On each thigh of a walking robot, this part carries the pawl that holds a spring-charging lever. Positions are (back, up) in mm from the hip axis on the left thigh; the right thigh is the same, turned half round about the vertical. The thigh's flat outer face has M4 threads at (−11, −32), (11, −32) and (−8, −136). Between heights −42 and −129 the face is open: only the 22 mm thigh tube runs there, 17 mm further in. The lever's 6 mm shoulder screw enters the thigh at (−21, −136). The pawl turns on an M5 screw at (6.2, −72.7), and a 4 mm pin at (11.1, −100.4) limits it. The pawl's middle plane lies 8.5 mm outside the thigh's face; in that plane a solenoid pushes backward at height −109.7, from a 20 mm wide bracket with two M3 threads at (−8.8, −93.7) and (−14.8, −93.7). M3 screws also hold a spring seat at (−16.3, −58.7) and two cable sockets at −28, heights −47.5, −66.5, −75.5 and −94.5. The pawl pulls down with 315 N and the lever pushes up with 163 N. Two a year.

The pawl only catches if its pivot and the lever's keep their distance, so one flat plate holds both. All the fixings lie in one plane, which suits 4 mm aluminium cut by laser, with the fitting holes finished in a jig.

The plate is 58 × 121 mm. It has a close 6 mm bore for the lever's shoulder, a press hole for the 4 mm pin and a tapped M5 hole for the pawl. There, 315 N on 5 × 4 mm gives 16 MPa of bearing pressure. The pawl pulls 6.5 mm from the plate's middle, though, and tilts the screw: without help from its clamping, that adds 6 × 315 × 6.5 / (5 × 4²) = 154 MPa at the hole's edge. The sum of 170 MPa is still below the 240 MPa at which 6061-T6 yields, so the plate must be of that alloy.

The pawl's plane is 4.5 mm outside the plate, but the solenoid's bracket reaches 10 mm from its axis. I therefore cut a notch 22 mm high in the front edge, so that the bracket sinks through the plate and the solenoid pushes straight at the pawl. Its two screws pass through the plate above the notch. The spring seat and sockets get tapped M3 holes, so they need no nuts.

The part in FreeCAD (millimetres):

```python
"""Lever frame."""

from math import cos, radians, sin
import FreeCAD as App
import Part
from FreeCAD import Vector

PIN_PRESS = 0.02
LEAD_IN = 0.4
CLEAR = {2: 2.4, 3: 3.4, 4: 4.5, 5: 5.5}
PAWL_BEARING = (5, 16, 5)
PIVOT_D = 6
DOWEL = 4
DOWEL_SEAT = DOWEL - PIN_PRESS
SCREWS_UP = 16
SOLENOID_NOSE = 5.5
IDLE = 0.5
SOLENOID_SCREWS = (3, 9)
HUB_R = 20
BLOCK_FOOT = -42
FRAME_T, FRAME_Y, FRAME_TOP, FRAME_SCREWS = 4, (-36, 22), -22, ((-11, -32), (11, -32), (-8, -136))
BRACKET_Z = (-143, -129)
LEVER_PIVOT = (-21, -136)
LEVER_UP = 14
ROLLER_ARM = 28
PAWL_DROP = 64.5
PAWL_EDGE = 6
PAWL_PUSH = 37
PAWL_STOP = (2.5, -28)
COIL_NOTCH = (-3, 22)  # in the lever frame, so that the solenoid pushes in the pawl's plane
PAWL_SWING = 10.2
RETURN_ARM, RETURN_SPRING, RETURN_POCKET = 14, (5, 0.4, 12, 20), 6  # outside, wire, fitted, free: 2.4 N
SEAT = (9, 14, 12)
PLUG_Y = -28
PLUG_Z = {"power": -57, "signal": -85}
PLUG_SCREW = 9.5
X = Vector(1, 0, 0)
Z = Vector(0, 0, 1)
BOTH = (1, -1)


def polar(radius, angle):
    return radius * cos(radians(angle)), radius * sin(radians(angle))


ROLLER_AT = Vector(*LEVER_PIVOT, 0) + Vector(*polar(ROLLER_ARM, LEVER_UP), 0)
PAWL_Y, PAWL_Z = ROLLER_AT.x, ROLLER_AT.y - PAWL_BEARING[1] / 2 + PAWL_DROP
PAWL_PIN = Vector(PAWL_Y, PAWL_Z, 0) + App.Rotation(Z, PAWL_SWING / 2).multVec(Vector(*PAWL_STOP, 0))
SEAT_Y = PAWL_Y - PAWL_EDGE - RETURN_SPRING[2] + RETURN_POCKET
TRIPPER = (PAWL_Y - PAWL_EDGE - IDLE - SOLENOID_NOSE, PAWL_Z - PAWL_PUSH)


def solenoid_screws(y, z):
    return [(y - along, z + SCREWS_UP) for along in SOLENOID_SCREWS]


def plug_screws():
    return [(PLUG_Y, z + s * PLUG_SCREW) for z in PLUG_Z.values() for s in BOTH]


def across(width):
    return -width / 2, width / 2


def drill(spots, d):
    return [Part.makeCylinder(d / 2, FRAME_T + 2, Vector(-FRAME_T / 2 - 1, y, z), X) for y, z in spots]


def sink(spots, d, mouth):
    depth = (mouth - d) / 2 + 0.1
    return [Part.makeCone(d / 2 - 0.1, mouth / 2, depth, Vector(FRAME_T / 2 - depth, y, z), X) for y, z in spots]


def seat(spots, d):
    """A reamed or bored hole with a lead-in."""
    return drill(spots, d) + sink(spots, d, d + 2 * LEAD_IN)


def slab(corners, thickness, radius):
    points = [Vector(-thickness / 2, y, z) for y, z in corners]
    solid = Part.Face(Part.makePolygon(points + points[:1])).extrude(X * thickness)
    upright = [e for e in solid.Edges if e.BoundBox.XLength > thickness / 2]
    return solid.makeFillet(radius, upright)


low, high = (TRIPPER[1] + z for z in across(COIL_NOTCH[1]))
notch = [(FRAME_Y[0], high), (COIL_NOTCH[0], high), (COIL_NOTCH[0], low), (FRAME_Y[0], low)]
corners = [(FRAME_Y[1], FRAME_TOP), (-HUB_R, FRAME_TOP), (FRAME_Y[0], BLOCK_FOOT), *notch, (FRAME_Y[0], BRACKET_Z[0]), (FRAME_Y[1], BRACKET_Z[0])]
frame = slab(corners, FRAME_T, 3)
holes = drill(FRAME_SCREWS, CLEAR[4])
holes += drill(solenoid_screws(*TRIPPER), CLEAR[3])
holes += seat([LEVER_PIVOT], PIVOT_D)
holes += seat([(PAWL_PIN.x, PAWL_PIN.y)], DOWEL_SEAT)
holes += drill([(PAWL_Y, PAWL_Z)], 5)
holes += drill([(SEAT_Y - SEAT[1] + 3.5, PAWL_Z + RETURN_ARM), *plug_screws()], 3)
for hole in holes:
    frame = frame.cut(hole)

result = frame.removeSplitter()
Part.show(result)
```
